At up to 11,000 rpm this piece turns with a small toy motor and drives the first wheel of a greased gear train, one tooth per turn with a right-hand thread. The motor's plain 2 mm steel shaft stands 10 mm out from its face, and a boss round it stands 1.7 mm out; the acetal wheel has 18 straight teeth of module 0.5, is 3 mm wide, and its axis crosses the shaft's at a right angle, 7 mm away and 11.3 mm from the motor's face. Other gears leave room up to 17 mm from that face. The motor stalls at 1.15 N mm, which makes about 2.4 N of thrust, and 100,000 pieces are needed a year.

The centre distance settles the diameter: 7 mm less the wheel's pitch radius of 4.5 leaves 2.5, so the pitch diameter is 5 mm and the outside 6 mm. One start of module 0.5 advances 1.57 mm a turn.

I mould it in nylon, which runs better on an acetal wheel than acetal would. The wheel's teeth are straight while the thread crosses them at nearly 6°, so the thread is thinned by 0.09 mm to keep it from binding.

The worm is 12 mm long. Its bore takes 7 mm of the shaft and grips 6.5 mm of that, between the lead-in and the chamfer on the shaft's end, with 0.05 mm of interference, and no key is needed for so little torque. The thread's root leaves 0.9 mm of wall there. A step then stops the shaft's end, which sets the worm 3 mm from the motor's face and 1.3 mm clear of the boss without a gauge. Beyond the step a 1.2 mm vent lets the air out during pressing.

CAD program (build123d, mm):

```python
"""Worm. Along z, away from the motor; z = 0 is the end toward the motor, 3 from its face. On the +x side a groove's middle lies at z = 0."""

from math import pi, radians, tan
from build123d import *

DRAFT = 1
FINE_DRAFT = 0.6
PLAY = 0.2  # the lead-in's cone runs on this far inside the bore, so that the two cuts overlap
PRESS = 0.05  # interference of the nylon worm on the motor's steel shaft
LEAD_IN = 0.3
MOTOR_SHAFT = (2, 10)
MOTOR_X = 32  # the motor's face; this and WORM_X, the worm's far end, are measured from the gear train's last shaft
MODULE = 0.5
WORM_PITCH_D, WORM_L, WORM_X, WORM_BACKLASH = 5, 12, 17, 0.09  # single start, right hand, thinned to cross the straight teeth of its wheel
WORM_BORE, WORM_VENT = MOTOR_SHAFT[0] - PRESS, 1.2
WORM_SEAT_L = WORM_X + WORM_L - (MOTOR_X - MOTOR_SHAFT[1])  # the motor's shaft stops on the step between the two
WORM_LEAD = pi * MODULE
UP = (Align.CENTER, Align.CENTER, Align.MIN)
DOWN = (Align.CENTER, Align.CENTER, Align.MAX)


def tapered(bottom_d, height, draft=DRAFT):
    """A drafted boss or hole on z = 0."""
    with BuildPart() as part:
        Cone(bottom_d / 2, bottom_d / 2 - height * tan(radians(draft)), height, align=UP)
    return part.part


def mouth(hole_d, width=LEAD_IN):
    """The lead-in of a hole that runs down from z = 0."""
    with BuildPart() as cone:
        Cone(hole_d / 2 - PLAY, hole_d / 2 + width, width + PLAY, align=DOWN)
    return cone.part


def worm_bore():
    """Up from z = 0: the lead-in, the press seat, and a vent beyond the step."""
    with BuildPart() as bore:
        add(mouth(WORM_BORE), rotation=(180, 0, 0))
        Cylinder(WORM_BORE / 2, WORM_SEAT_L, align=UP)
        with Locations((0, 0, WORM_SEAT_L)):
            add(tapered(WORM_VENT, WORM_L - WORM_SEAT_L, FINE_DRAFT))
    return bore.part


pitch_r, flank = WORM_PITCH_D / 2, tan(radians(20))
root, over = pitch_r - 1.25 * MODULE, pitch_r + 1.2 * MODULE
half = [(r, (WORM_LEAD / 2 + WORM_BACKLASH) / 2 + (r - pitch_r) * flank) for r in (root, over)]
with BuildPart() as turn:
    with BuildSketch(Plane.XZ):
        Polygon(*[(r, -w) for r, w in half], *reversed(half), align=None)
    sweep(path=Edge.make_helix(WORM_LEAD, WORM_LEAD, pitch_r), is_frenet=True)
with BuildPart() as worm:
    Cylinder(pitch_r + MODULE, WORM_L, rotation=(0, 0, 45), align=UP)
    for k in range(-1, int(WORM_L / WORM_LEAD) + 2):
        with Locations((0, 0, k * WORM_LEAD)):
            add(turn.part, mode=Mode.SUBTRACT)
    add(worm_bore(), mode=Mode.SUBTRACT)

result = worm.part
```
